Rear half of a tilting camera housing on a small drone. The user turns the housing by hand through 90°; friction elsewhere resists with up to 30 mN·m, and this part must pass that torque on. At both ends of the travel the trunnions' keys stop in the cheeks, and the part must bear the hand's push there too.

Measure in mm from the middle of the tilt axis: x across, y rearward, z up.

- Front half: 23.8 wide, 17.6 high, edges rounded 2.4, ends at y −3.4, where its flanks' inner faces lie at x ±10.8. Its two screw bosses stand at x 3.5, z ±4.2, and end at y 4.0; each takes a 1.4 × 4 screw with a 2.7 head.
- Two trunnions enter from the sides along x. Stem 4.4 diameter; a key, 1.12 wide at the housing's flank and 1.08 at its inner end, points rearward to radius 3.7 and reaches in to x ±9.7. A barb opposite the key must catch behind a face at x ±9.4.
- Carrying cheeks: inner faces at x ±13.2, and at x ±12.3 behind y 7.5.
- Camera: its back lies at y −4.4. Four 0.5 leads leave rearward near x −4, z 3.5.

Dry use. 100,000 needed yearly.

Torque enters through the keys, so the side walls need depth just there. The shell is 1.05 mm of moulded ABS, and a pad inside each flank thickens it to 2.5 mm at the tilt axis. The pad's inner face at x 9.4 is also the edge the barb snaps behind.

If one key carried all 30 mN·m, it would press with about 10 N at 3 mm radius. On some 3 mm² of flank that is 3 MPa, which ABS takes easily. Against a stop the hand can do more: 10 N at the housing's end, 10 mm out, is 100 mN·m, or 33 N and 11 MPa on one key. ABS yields near 40 MPa, so that holds too.

Tongues on the pads reach 0.9 mm past the seam and locate the front half sideways. Up and down only the screws place it, within the 0.1 mm each way that their 1.6 mm holes leave. Two bosses run forward from the rear wall to meet the front's at y 4.0, with the screw heads sunk from behind. A 7 × 2 mm window lets the four leads out.

The part draws along y. Only the two keyed seats and a shallow nick in each lower edge lie across that, and a slide on each side forms them.

The model, in CadQuery:

```python
"""Camera back."""

import math
import cadquery as cq

DRAFT = 0.6  # degrees
CLEAR_D = 1.6
HEAD_BORE_D = 3.0
HEAD_BOSS_D = 4.8
SEAT = 1.0
POD_HALF = 11.9
POD_HEIGHT = 17.6
POD_BACK = 10.5
POD_EDGE = 2.4
POD_SEAM, POD_WALL = -3.4, 1.05
POD_SCREWS, POD_BOSS_Y = [(3.5, 4.2), (3.5, -4.2)], 4.0  # x, z; where the bosses meet
STEM_D = 4.4
STEM_X = 9.4
KEY_W = 1.2
KEY_R = 3.7


def along_y(y):
    """A workplane in x, z at the given y; it extrudes toward -y."""
    return cq.Workplane("XZ", origin=(0, y, 0))


def pod_skin(inset=0.0):
    """Half of the pod, from its seam to its end along y: the outside, or with an inset the room in it."""
    levels = (
        (POD_SEAM - inset, 0),
        (POD_BACK - (3 + 0.2 * inset), -0.13),
        (POD_BACK - (1 + 0.8 * inset), -0.4),
        (POD_BACK - inset, -1.0),
    )
    sections = []
    for y, grow in levels:
        g = grow - inset
        section = (
            cq.Sketch()
            .rect(2 * (POD_HALF + g), POD_HEIGHT + 2 * g)
            .vertices()
            .fillet(POD_EDGE + g)
        )
        sections.append(section.moved(cq.Location(cq.Vector(0, 0, -y))))
    return cq.Workplane("XZ").placeSketch(*sections).loft(ruled=True)


floor = POD_BACK - POD_WALL

# pads that seat the trunnions and locate the front
pad_x = (STEM_X + POD_HALF + 1) / 2
pads = (
    along_y(POD_BACK)
    .pushPoints([(-pad_x, 0), (pad_x, 0)])
    .rect(POD_HALF + 1 - STEM_X + 0.2, 6.8 + 0.2)
    .extrude(POD_BACK - POD_SEAM, taper=DRAFT)
)
back = pod_skin().cut(pod_skin(POD_WALL).cut(pads))

tongue_x0, tongue_x1 = STEM_X + 0.15, POD_HALF - POD_WALL - 0.1
tongue_x = (tongue_x0 + tongue_x1) / 2
tongues = (
    along_y(POD_SEAM + 0.1)
    .pushPoints([(-tongue_x, 0), (tongue_x, 0)])
    .rect(tongue_x1 - tongue_x0, 6)
    .extrude(1.0)
)
back = back.union(tongues)

# The trunnion's stem and key, about the tilt axis.
stem = cq.Workplane("YZ").circle(STEM_D / 2 + 0.02).extrude(20, both=True)
key = (
    cq.Workplane("YZ")
    .center((KEY_R + 0.1) / 2, 0)
    .rect(KEY_R + 0.1, KEY_W - 0.04)
    .extrude(20, both=True)
)
back = back.cut(stem.union(key))

# a nick in each lower edge, under the tilt axis
nick_x = POD_HALF + (1 - POD_EDGE) / 2
nicks = (
    cq.Workplane("XY", origin=(0, 0, -POD_HEIGHT))
    .pushPoints([(-nick_x, 0), (nick_x, 0)])
    .rect(POD_EDGE + 1, 0.6)
    .extrude(POD_HEIGHT / 2 + POD_EDGE)
    .cut(pod_skin(0.15))
)
back = back.cut(nicks)

bosses = (
    along_y(floor + 0.1)
    .pushPoints(POD_SCREWS)
    .circle((HEAD_BOSS_D + 0.25) / 2)
    .extrude(floor + 0.1 - POD_BOSS_Y, taper=DRAFT)
)
back = back.union(bosses)

# Counterbores from mouth to seat, and the screws' clearance holes beyond.
mouth, seat = POD_BACK + 0.1, POD_BOSS_Y + SEAT
counterbores = (
    along_y(mouth)
    .pushPoints(POD_SCREWS)
    .circle(HEAD_BORE_D / 2 + math.tan(math.radians(DRAFT)) * (mouth - seat))
    .extrude(mouth - seat, taper=DRAFT)
)
clearance = (
    along_y(seat + 0.1)
    .pushPoints(POD_SCREWS)
    .circle(CLEAR_D / 2)
    .extrude(SEAT + 0.4)
)
back = back.cut(counterbores).cut(clearance)

# way for the lead
lead = (
    along_y(POD_BACK + 1)
    .center(-4, 3.5)
    .rect(7, 2)
    .extrude(POD_BACK + 1 - (floor - 1))
    .edges("|Y")
    .fillet(0.6)
)
back = back.cut(lead)

result = back
```
